A welded sheet frame needs a flange at its top, so that it can be unscrewed from the rotator above. Take the turning axis as centre. On top goes a 45 × 35 mm adapter plate with 2.5 mm corner radii, held by M2 screws at (±18, ±14.5) that reach 2 mm into your part. Four M3 screw heads, 5.5 mm across, hang 3 mm below that plate at (±11.5, ±5) and must stay clear. From below come two face plates, 1.5 mm thick, with outer faces at y = ±11.0. Each has two tabs, 6 mm wide and 2.2 mm high, at x = ±9. Two side plates butt against the underside near x = ±20. A shove at the tool's tips pulls up to 180 N on one M2 screw. It gets rained on and knocked about. 300 a year.

The flange is 2.5 mm stainless 304, laser-cut to the adapter's outline, so the two edges lie flush. The thickness comes from the thread and the bending: the M2 screws get their full 2 mm of grip. Each screw pulls 180 N, 3.5 mm outside the face plate. Spreading at 45°, that pull bends only about 7 mm of the flange's width, clear of the tab slots: 630 N·mm on 7.3 mm³ gives about 86 MPa, against the roughly 210 MPa at which 304 yields.

A 31 × 17.5 mm opening in the middle clears the M3 heads by at least 1 mm all round. The slots for the face plates' tabs run straight out of that opening, 6.2 mm wide and 22.2 mm across the pair. This leaves 0.1 mm at each tab's ends and outer face, enough to plug the frame together without a complicated jig.

The four screw holes are tapped after welding, when the heat can no longer shift or scale the threads.

The part in CadQuery (millimetres):

```python
"""Top flange."""

import cadquery as cq

JAW_T = 6
HOLDER_T = 3
SHIM_T = 0.5
JAW_PLAY = 0.01
PLATE_T = 1.5
FORK_Y = JAW_T / 2 + HOLDER_T + SHIM_T + JAW_PLAY
JOGGLE = 3
FACE_Y = FORK_Y + JOGGLE + PLATE_T
TAB_PLAY = 0.1
TOP_TAB_X = 9
TOP_TAB_W = 6
FLANGE_L = 45
FLANGE_W = 35
FLANGE_R = 2.5
FLANGE_T = 2.5
FLANGE_OPENING = (31, 17.5)
FLANGE_SCREWS = [(i * 18, j * 14.5) for i in (-1, 1) for j in (-1, 1)]


opening = (
    cq.Workplane("XY")
    .rect(*FLANGE_OPENING)
    .extrude(FLANGE_T)
    .edges("|Z")
    .fillet(FLANGE_R)
)
tab_slots = (
    cq.Workplane("XY")
    .pushPoints([(-TOP_TAB_X, 0), (TOP_TAB_X, 0)])
    .rect(TOP_TAB_W + 2 * TAB_PLAY, 2 * (FACE_Y + TAB_PLAY))
    .extrude(FLANGE_T)
)

flange = (
    cq.Workplane("XY")
    .rect(FLANGE_L, FLANGE_W)
    .extrude(FLANGE_T)
    .edges("|Z")
    .fillet(FLANGE_R)
    .cut(opening)
    .cut(tab_slots)
    .faces(">Z")
    .workplane(origin=(0, 0, FLANGE_T))
    .pushPoints(FLANGE_SCREWS)
    .hole(2)
)

result = flange
```
